A robot hand plugs into its forearm here, and 150 of these are needed a year. Datum is the hand's rear face, 33.6 mm across, with a 26 mm bore that is free for 10 mm. A collar with an M35 × 1 thread comes from behind over this piece and clamps it; the collar's lip has a 30.2 mm hole and presses 4 mm behind datum. A 2 mm key pin, 12 long, must stand 8.5 mm into the hand, 14.8 mm from the axis. Inside sits an electrical receptacle, 22 mm round and 14 long, flush with the front, with a 2 mm locating peg at its back, 8 mm from the axis on the key's side; its cable leaves rearward. Two bars, 6 × 18 mm and 13 mm apart between centres, end 10 mm behind datum, each with two M3 threads 7 mm apart and a 2 mm dowel between them. Key and peg lie in the plane midway between the bars. The hand can bend the joint with 16 N m.

A spigot in the hand's bore centres the hand, so I make it 25.95 mm across and 10 long, with 0.05 of play. Behind it, a flange 33.4 wide and 4 thick is clamped between hand and collar. The flange takes the bending, as the spigot's play would let the hand tilt 0.3° first. That width just passes through the M35 × 1 thread, so the collar can be slipped over it from behind until its lip meets the flange.

The receptacle needs a 22 mm bore, which leaves a 2 mm wall in the spigot. Behind the bore, a 20.8 mm recess 3.2 deep takes the M3 screw heads, and a 2.8 mm floor carries them. With 17 N m at the bars, the worst screw pulls about 570 N, little for an M3.

The floor also has the dowel holes, one for the receptacle's peg and a 7 mm hole for the cable. The key pin is pressed 3.5 mm into the flange. All main faces are round, so I turn it from 6061 from both ends, and drill it.

The model, in CadQuery:

```python
"""Wrist socket. Its axis is x, which runs rearward; the datum, the hand's rear face, lies at x = 22."""

import cadquery as cq

LEAD_IN = 0.3
PRESS = 0.02
NECK_END = 22
NECK_BORE = 26
SOCKET_FLANGE_D, SOCKET_FLANGE_END, SOCKET_D, SOCKET_START, SOCKET_END, KEY_AT = 33.4, 26, 30, 12, 32, 14.8
KEY_L = 12
KEY_OUT = 8.5
JACK_D = 22
JACK_END = 26
PEG_D = 2
JACK_PEG = (0, 8)
SPINE_Y = 6.5
SPINE_SCREW_Z = 3.5
ARM_PORT_D = 7


def both(size):
    return (-size, size)


SOCKET_PROFILE = [(SOCKET_START, NECK_BORE / 2 - 0.5), (SOCKET_START + 0.5, NECK_BORE / 2 - 0.025), (NECK_END, NECK_BORE / 2 - 0.025), (NECK_END, SOCKET_FLANGE_D / 2), (SOCKET_FLANGE_END, SOCKET_FLANGE_D / 2),
                  (SOCKET_FLANGE_END, SOCKET_D / 2), (SOCKET_END - 0.5, SOCKET_D / 2), (SOCKET_END, SOCKET_D / 2 - 0.5)]
SOCKET_INSIDE = [(SOCKET_START, JACK_D / 2 + LEAD_IN), (SOCKET_START + LEAD_IN, JACK_D / 2), (JACK_END, JACK_D / 2), (JACK_END, JACK_D / 2 - 0.6), (JACK_END + 3.2, JACK_D / 2 - 0.6)]
SPINE_DOWELS = [(y, 0) for y in both(SPINE_Y)]
SPINE_SCREWS = [(y, z) for y in both(SPINE_Y) for z in both(SPINE_SCREW_Z)]

socket = (
    cq.Workplane("XY")
    .polyline([*SOCKET_PROFILE, (SOCKET_END, 0), (JACK_END + 3.2, 0), *reversed(SOCKET_INSIDE)])
    .close()
    .revolve(360, (0, 0, 0), (1, 0, 0))
)

floor_holes = (
    cq.Workplane("YZ", origin=(JACK_END, 0, 0))
    .pushPoints(SPINE_SCREWS).circle(3.4 / 2)
    .pushPoints([(0, 0)]).circle(ARM_PORT_D / 2)
    .pushPoints(SPINE_DOWELS).circle(2 / 2)
    .pushPoints([JACK_PEG]).circle((PEG_D + 0.1) / 2)
    .extrude(SOCKET_END - JACK_END)
)

key_hole = (
    cq.Workplane("YZ", origin=(NECK_END, 0, 0))
    .center(0, KEY_AT)
    .circle((2 - PRESS) / 2)
    .extrude(KEY_L - KEY_OUT)
)

result = socket.cut(floor_holes).cut(key_hole)
```
